Design the rear cover of an actuator's gearbox. It carries the rear eye and so the full thrust, 5,000 N in push or pull.

Sizes in mm, from the screw axis and the joint face:
- Housing: outline 66 x 131, corners 14.5, lower edge at -32, wall 3
- M4 screws at ±27, heights -21, 21 and 88
- 4 mm dowels, standing out 6, at ±27.5, height 56
- Flanged bushes, 10 across on the axis and 8 across at height 32.8, flanges seated 9 behind the joint, bodies 5 long; centres within 0.05
- Shaft ends: 15 behind the joint on the axis, 13.8 at height 32.8
- Eye: M18x1, spigot 12 with 10 threaded, shoulder 31 behind the joint, pin 40 behind; set in threadlocker
- Fork on that pin: cheeks 26 apart, radius 14
- M12x1.5 breather at -14, height 77
- Gasket 1 thick, to be squeezed 20%

Splashed outdoors (IP44), -20 to +55 °C. Volume: 4,000 a year.

Thrust, shaft seats and seal meet in one part with many bosses, so at 4,000 a year I die cast it in A380. The joint face, bush seats and dowel holes are milled in one set-up, which holds the gear centres. Powder coating protects the outside.

In pull, the four screws round the eye take about 5,000 / 4 = 1,250 N each. Two crossed ribs, 5 mm wide and 7.5 mm high, lead the force to them across the 4.5 mm back wall. The side walls are 3 mm.

The eye's boss is 25 mm across, so it fits between the fork's cheeks. The 2 mm fillet at its foot lies beyond their reach. The thread is 13.5 mm deep, so the eye's shoulder seats first, and its shear stress is 5,000 / (π x 18 x 10 / 2) = 18 MPa. To clear the shaft's end, the bore on the axis runs on into this thread, so the eye's threadlocker also keeps splashes out of the gearbox.

A rebate 0.8 mm deep squeezes the gasket by a fifth, then its 1 mm rim meets the housing. The dowel holes are 4.03 mm, a slip fit, so the cover comes off by hand.

CAD program (build123d, mm):

```python
"""Cover, lying on its joint face: Z runs to the rear, and heights above the screw axis run along Y."""

from math import atan2, degrees, radians, tan
from build123d import *

EDGE = 0.5
FINE = 1
MODULE = 0.8
PINION_TEETH = 17
OUTPUT_TEETH = 65
LAY_H = MODULE * (PINION_TEETH + OUTPUT_TEETH) / 2
WIDTH, HEIGHT, CORNER, AXIS_H = 66, 131, 14.5, 32
COVER_L = 22
DRAFT = 1
NOTCH_W, NOTCH_DEPTH = 8.5, 2.5
SCREWS = [(y, z) for y in (-27, 27) for z in (-21, 21, 88)]
WALL = 3
BACK_WALL = 4.5
CORE_DRAFT = 1.5
STOCK = 0.5
BLEND = 2
CAST_FILLET = 0.8
COVER_HOLE = 4.8
SCREW_BOSS = 8
DOWELS = [(-27.5, 56), (27.5, 56)]
DOWEL_D = 4
DOWEL_DEPTH = 6.5
DOWEL_SLIP = 4.03
COVER_BOSS_Z = 9
JOURNAL_D = 12
TAIL_D = 8
LAY_JOURNAL_D = 6
BUSH_WALL = 1
BUSH_L = 6
MAIN_SEAT, TAIL_SEAT, LAY_SEAT = (d + 2 * BUSH_WALL for d in (JOURNAL_D, TAIL_D, LAY_JOURNAL_D))
EYE_BOSS_D, EYE_BOSS_Z = 25, 31  # no wider than the rear eye, so that a fork's cheeks pass it
EYE_THREAD, EYE_TAP, EYE_POCKET, EYE_PAD_D = 18, 13.5, 15.5, 25
BRACE_W, BRACE_Z = 5, 10  # ribs lead the thrust from the rear eye to the four screws round it
GASKET_T, SQUEEZE, RIM_W = 1, 0.2, 1  # the cover's rim meets the housing when the gasket is squeezed by a fifth
REBATE = GASKET_T * (1 - SQUEEZE)
BREATHER_AT = (-14, 77)
BREATHER_THREAD = 12
UP = (Align.CENTER, Align.CENTER, Align.MIN)


def rod(d, z0, z1, mode=Mode.ADD):
    """A round step between two heights."""
    with Locations((0, 0, (z0 + z1) / 2)):
        Cylinder(d / 2, abs(z1 - z0), mode=mode)


def bore(d, z0, z1):
    rod(d, z0, z1, Mode.SUBTRACT)


def drafted(d, z0, z1, angle=3, mode=Mode.ADD):
    """A boss or core that is d across at z0 and narrows toward z1."""
    with Locations(Location((0, 0, z0), (0 if z1 > z0 else 180, 0, 0))):
        Cone(d / 2, d / 2 - abs(z1 - z0) * tan(radians(angle)), abs(z1 - z0), align=UP, mode=mode)


def cored(d, z0, z1, angle=3):
    drafted(d, z0, z1, angle, Mode.SUBTRACT)


def mouth(d, z, size, way):
    """A lead-in of 45 degrees on a bore that runs from z up (1) or down (-1)."""
    cored(d + 2 * size, z, z + way * (size + 0.1), 45)


def rim(part, d, *heights):
    """The circular edges of one diameter at the given heights."""
    circles = part.edges().filter_by(GeomType.CIRCLE)
    return [e for e in circles for z in heights if abs(2 * e.radius - d) + abs(e.arc_center.Z - z) < 1e-4]


def level(part, z):
    """All edges at one height."""
    return part.edges().filter_by_position(Axis.Z, z - 0.01, z + 0.01)


def case_outline(inset=0, boss=0):
    """The gearbox at its joint face; with an inset and a boss, the room inside."""
    with BuildSketch() as outline:
        with Locations((0, HEIGHT / 2 - AXIS_H)):
            RectangleRounded(WIDTH - 2 * inset, HEIGHT - 2 * inset, CORNER - inset)
        if boss:
            with Locations(*SCREWS, *DOWELS):
                Circle(boss / 2, mode=Mode.SUBTRACT)
            offset(amount=-BLEND)
            offset(amount=BLEND)  # blends the bosses into the wall
    return outline.sketch


def cover_casting():
    inside, pocket = COVER_L - BACK_WALL, EYE_BOSS_Z - EYE_POCKET + STOCK
    with BuildPart() as casting:
        joint = Plane.XY.offset(-STOCK)
        extrude(joint * case_outline(), COVER_L + STOCK, taper=DRAFT)
        extrude(joint * case_outline(WALL, SCREW_BOSS + 1), inside + STOCK, taper=CORE_DRAFT, mode=Mode.SUBTRACT)
        drafted(EYE_PAD_D, inside, pocket - WALL, 5)
        for height, d in ((0, TAIL_SEAT), (LAY_H, LAY_SEAT)):
            with Locations((0, height)):
                drafted(d + 2 * WALL, inside, COVER_BOSS_Z - STOCK)
        with Locations(BREATHER_AT):
            drafted(BREATHER_THREAD + 2 * WALL, inside, inside - WALL, 5)
        with BuildSketch(Plane.XY.offset(inside)):
            for at in SCREWS[:2]:
                SlotCenterPoint((0, 0), at, BRACE_W)
        extrude(amount=BRACE_Z - inside, taper=3)
        fillet(casting.edges(Select.NEW) + level(casting, inside), CAST_FILLET)
        drafted(EYE_BOSS_D, COVER_L, EYE_BOSS_Z + STOCK)
        fillet(rim(casting, EYE_BOSS_D, COVER_L), 2)
        cored(EYE_THREAD - FINE - STOCK, EYE_BOSS_Z + STOCK, pocket)
        fillet(level(casting, pocket), CAST_FILLET)
        for height, d in ((0, TAIL_SEAT), (LAY_H, LAY_SEAT)):
            with Locations((0, height)):
                cored(d - STOCK, COVER_BOSS_Z - STOCK, COVER_BOSS_Z + BUSH_L - STOCK)
        fillet(level(casting, COVER_BOSS_Z + BUSH_L - STOCK), CAST_FILLET)
        with BuildSketch(Plane.XY.offset(COVER_L)):
            for y, z in SCREWS:
                past_corner = z - min(max(z, CORNER - AXIS_H), HEIGHT - AXIS_H - CORNER)
                outward = degrees(atan2(past_corner, y - (WIDTH / 2 - CORNER) * y / abs(y)))
                with Locations(Location((y, z), outward)):
                    SlotCenterPoint((NOTCH_W, 0), (0, 0), NOTCH_W)
        extrude(amount=-NOTCH_DEPTH, taper=5, mode=Mode.SUBTRACT)
        with Locations(*SCREWS):
            cored(COVER_HOLE - STOCK, -STOCK, COVER_L - NOTCH_DEPTH, CORE_DRAFT)
        with Locations(*DOWELS):
            cored(DOWEL_D - STOCK, -STOCK, DOWEL_DEPTH)
    return casting.part


with BuildPart() as cover:
    add(cover_casting())
    split(bisect_by=Plane.XY)
    split(bisect_by=Plane.XY.offset(EYE_BOSS_Z), keep=Keep.BOTTOM)
    extrude(case_outline(RIM_W), REBATE, mode=Mode.SUBTRACT)
    bore(EYE_THREAD, EYE_BOSS_Z - EYE_TAP, EYE_BOSS_Z)
    bore(EYE_THREAD - FINE, EYE_BOSS_Z - EYE_POCKET, EYE_BOSS_Z)
    bore(TAIL_SEAT, 0, EYE_BOSS_Z)
    for height, d in ((0, TAIL_SEAT), (LAY_H, LAY_SEAT)):
        with Locations((0, height)):
            bore(2 * TAIL_SEAT, 0, COVER_BOSS_Z)
            bore(d, 0, COVER_BOSS_Z + BUSH_L)
            mouth(d, COVER_BOSS_Z, EDGE, 1)
    with Locations(*SCREWS):
        bore(COVER_HOLE, 0, COVER_L)
    with Locations(BREATHER_AT):
        bore(BREATHER_THREAD, 0, COVER_L)
    with Locations(*DOWELS):
        bore(DOWEL_SLIP, 0, DOWEL_DEPTH)

result = cover.part
```
